Background: a small air cylinder has a two-part piston. The rear part clamps the front part to the rod, holds a magnet for outside switches, and carries the guide ring. Distances run back from the rod's shoulder.

Requirements:
- The front part has a 28 mm seat with its floor at 7.5 mm and its rim at 8.5 mm.
- The rod's M10x1.25 stud is threaded from 9.5 to 21.5 mm.
- Ring magnet 38.5 x 28.2 x 5 mm, brittle, not to be squeezed.
- Split guide ring, 39.8 mm outside, 36.8 mm inside, 4.8 mm wide.
- The bore is 40 mm, and this part mustn't touch it.
- A bumper, 20 to 27.7 mm across, meets the rear face at 22 mm.
- It is tightened to 15 N m from behind.
- The magnet must not be shorted by magnetic metal.
- 6,000 a year.

Steel would short the magnet, so this is aluminium 6061-T6. Hub, groove and thread are cut on the bar; the parted side is then faced and drilled.

The 27.95 mm hub enters the seat by 1 mm and bears on its floor. That leaves 5.2 mm between the two rims for the 5 mm magnet, so clamping never reaches it. The first 2.5 mm of the hole are opened to 10.4 mm to pass the run-out of the stud's thread, and 12 mm of thread follow.

The rim is 39.2 mm across. A groove 5 mm wide and 36.8 mm at its floor lets the guide ring stand 0.3 mm out, which keeps the aluminium off the bore.

Two 3 mm holes, 4 mm deep, take a face spanner and leave the rear face flat for the bumper. On a 31 mm circle they lie just outside the bumper's track. Each pin carries 15 / 0.031 = 484 N.

The model, in build123d:

```python
"""Magnet holder. The rod's shoulder is at z = 0, and distances back from it run toward -Z."""

from build123d import *

BORE = 40
EDGE = 0.3  # broken edges
LEAD = 0.5  # lead-in of the rear rim
STUD_D = 10
PISTON_D, PISTON_L = 39.2, 8.5
PILOT_D, PILOT_L, PILOT_PLAY = 28, 1, 0.05
MAGNET_L = 5
MAGNET_PLAY = 0.2
HOLDER_END = 22
HOLDER_CLEAR_D, HOLDER_CLEAR_L = 10.4, 2.5  # passes the run-out of the stud's thread
WEAR_GROOVE_AT, WEAR_GROOVE_W = 15, 5
PIN_HOLE_D, PIN_HOLE_DEPTH, PIN_HOLE_PCD = 3, 4, 31  # for a face spanner
WEAR_OD = BORE - 0.2
WEAR_T = 1.5
HUB_FACE = PISTON_L - PILOT_L
MAGNET_END = PISTON_L + MAGNET_L + MAGNET_PLAY
WEAR_GROOVE_D = WEAR_OD - 2 * WEAR_T


def half_section(*corners):
    """A sketch through (radius, z) corners, to be revolved about Z."""
    with BuildSketch(Plane.XZ) as section:
        Polygon(*corners, align=None)
    return section.sketch


def band(inner_d, outer_d, low, high):
    """The half section of a plain ring: a groove, a bore or a collar."""
    return half_section((inner_d / 2, low), (outer_d / 2, low), (outer_d / 2, high), (inner_d / 2, high))


rim, hub, hole = PISTON_D / 2, (PILOT_D - PILOT_PLAY) / 2, STUD_D / 2
with BuildPart() as holder:
    revolve(half_section((hole, -HUB_FACE), (hub - EDGE, -HUB_FACE), (hub, -HUB_FACE - EDGE), (hub, -MAGNET_END), (rim - EDGE, -MAGNET_END), (rim, -MAGNET_END - EDGE),
                         (rim, LEAD - HOLDER_END), (rim - LEAD, -HOLDER_END), (hole, -HOLDER_END)), Axis.Z)
    revolve(band(WEAR_GROOVE_D, PISTON_D, -WEAR_GROOVE_AT - WEAR_GROOVE_W, -WEAR_GROOVE_AT), Axis.Z, mode=Mode.SUBTRACT)
    with Locations((0, 0, -HUB_FACE)):
        Hole(HOLDER_CLEAR_D / 2, HOLDER_CLEAR_L)
    with Locations(Plane.YX.offset(HOLDER_END)), PolarLocations(PIN_HOLE_PCD / 2, 2):
        Hole(PIN_HOLE_D / 2, PIN_HOLE_DEPTH)

result = holder.part
```
